On top of the transformer are two dry pockets for thermometers. Until a thermometer is fitted, something has to keep rain and dirt out of each one, and a fitter should be able to take it off by hand.

The pocket ends in a brass nipple with an outside thread M24 × 1.5. The thread rises 16 mm from a flat, round face 35 mm across, which is the datum and the seat. A 14 mm bore runs down through the nipple.

No load acts but the fitter's grip. The part stands in sun, rain and frost down to −25 °C, and the oil below the pocket can reach 100 °C. There is plenty of room round it and above. Two are fitted to each unit, so we need 400 a year.

A screwed cap that seats on the nipple's flat face keeps the rain out without a separate seal. Nylon doesn't rust or seize on the brass thread, and stands the warmth of the pocket. At 400 a year a mould wouldn't pay, so the cap is turned and tapped from black PA6 rod.

The outside is 32 mm across. That leaves 4 mm of wall round the M24 thread, and the rim lies wholly on the 35 mm seat.

The thread is 19 mm deep, 3 mm more than the nipple's, so the cap comes down on its seat before the threads run out. The hole goes on to 23 mm, which gives the tap room to run out and keeps the roof 7 mm clear of the nipple. With a height of 27 mm, the roof is 4 mm thick. The top edge is rounded by 3 mm for the hand.

The part in FreeCAD (millimetres):

```python
"""Pocket cap."""

import FreeCAD as App
import Part
from FreeCAD import Vector

NIPPLE_THREAD = 24
NIPPLE_PITCH = 1.5
POCKET_CAP_D, POCKET_CAP_H, POCKET_CAP_TAPPED, POCKET_CAP_CORE_L = 32, 27, 19, 23

cap = Part.makeCylinder(POCKET_CAP_D / 2, POCKET_CAP_H)
top_edges = [e for e in cap.Edges if e.CenterOfMass.z > POCKET_CAP_H - 0.01]
cap = cap.makeFillet(3, top_edges)

core = Part.makeCylinder((NIPPLE_THREAD - NIPPLE_PITCH) / 2, POCKET_CAP_CORE_L)
tapped = Part.makeCylinder(NIPPLE_THREAD / 2, POCKET_CAP_TAPPED)
cap = cap.cut(core.fuse(tapped).removeSplitter())

result = cap
Part.show(result)
```
